On top of an outdoor valve actuator, a round window shows a turning dial. Design the ring that holds the window down and gives the dial its fixed marks.

The window is 50 mm across and 3 mm thick. It lies on a flat, round boss, 68.6 mm wide, over a rubber ring of 2.5 mm cord in a groove 1.85 mm deep and 45 mm in mean diameter. The ring must be pressed fully into its groove all round. The boss has four M3 threads, 7 mm deep, on a 60 mm circle, at 45° to the actuator's front. The hole under the window is 38 mm wide and should stay in full view.

The dial is read at the front, and has steps of 22.5°; we want a mark there and one step to each side. Rain must not stand on the window. The screw heads need protection from knocks. It will see weather at -30 to 70 °C. 3,000 a year are needed.

Pockets, marks, drains and holes in one small ring suit a zinc die casting: all of them come out of the die, and nothing is cut afterwards. Chrome protects it outdoors.

The ring is 68 mm across and 9 mm high. Its pocket for the window is 3 mm deep, the same as the window, so when the ring sits on the boss the lip holds the window flat and the rubber is squeezed by 0.65 mm. The lip's opening is 41 mm, which leaves the 38 mm hole in view and covers 4.5 mm of the window's edge. It flares upward to 44 mm.

Two drains, 6 mm wide, lie opposite each other. Each starts 1 mm high under the lip, passes the window's edge, and leaves at the ring's foot, so rain runs off.

The screws sit 4.5 mm up, in pockets whose guards rise to 8.4 mm; an M3 head ends at 7.5 mm. Three grooves at the front, 22.5° apart, are the marks.

The model, in CadQuery:

```python
"""Bezel."""

import cadquery as cq

DRAFT = 1.5
BEZEL_R, BEZEL_H, BEZEL_SCREW, BEZEL_SEAT, SIGHT_D, WINDOW_D, WINDOW_T = 34, 9, 30, 4.5, 42, 50, 3


def bezel_drains():
    """They lead rain off the window, under the bezel's lip and out at its foot."""
    part = cq.Workplane("XY")
    for start, end, high in ((SIGHT_D / 2 - 1.5, WINDOW_D / 2 + 2, WINDOW_T + 1), (WINDOW_D / 2, BEZEL_R + 1, 2)):
        part = part.rarray(start + end, 1, 2, 1).rect(end - start, 6).extrude(high, taper=3)
    return part


part = (
    cq.Workplane("XZ")
    .moveTo(WINDOW_D / 2 + 0.4, 0)
    .lineTo(BEZEL_R, 0)
    .lineTo(BEZEL_R - 0.3, BEZEL_H - 2.8)
    .radiusArc((BEZEL_R - 1.3, BEZEL_H - 1.9), -1.1)
    .lineTo(24, BEZEL_H)
    .lineTo(SIGHT_D / 2 + 1, BEZEL_H)
    .lineTo(SIGHT_D / 2 - 0.5, WINDOW_T)
    .lineTo(WINDOW_D / 2 + 0.2, WINDOW_T)
    .close()
    .revolve(360, (0, 0, 0), (0, 1, 0))
)

# guards round the screws
guard_outline = (
    cq.Sketch()
    .parray(BEZEL_SCREW, 45, 360, 4)
    .rect(10, 10)
    .reset()
    .circle(BEZEL_R - 0.3, mode="i")
)
guards = (
    cq.Workplane("XY", origin=(0, 0, BEZEL_SEAT))
    .placeSketch(guard_outline)
    .extrude(BEZEL_H - BEZEL_SEAT - 0.6, taper=2)
)
part = part.union(guards).cut(bezel_drains())

# screw pockets
pockets = (
    cq.Workplane("XY", origin=(0, 0, BEZEL_H))
    .polarArray(BEZEL_SCREW + 3, 45, 360, 4)
    .slot2D(6 + 7, 7)
    .extrude(BEZEL_SEAT - BEZEL_H, taper=4)
)
part = part.cut(pockets)

# ticks that the dial is read against
tick = (
    cq.Workplane("XZ")
    .polyline([
        (BEZEL_R - 0.6, 0), (BEZEL_R + 1, 0), (BEZEL_R + 1, BEZEL_H), (SIGHT_D / 2, BEZEL_H),
        (SIGHT_D / 2, BEZEL_H - 0.4), (BEZEL_R - 0.9, BEZEL_H - 2.8),
    ])
    .close()
    .extrude(0.9, both=True)
)
for angle in (247.5, 270, 292.5):
    part = part.cut(tick.rotate((0, 0, 0), (0, 0, 1), angle))

screw_holes = (
    cq.Workplane("XY")
    .polarArray(BEZEL_SCREW, 45, 360, 4)
    .circle(3.7 / 2)
    .extrude(BEZEL_SEAT, taper=DRAFT)
)
part = part.cut(screw_holes)

result = part
```
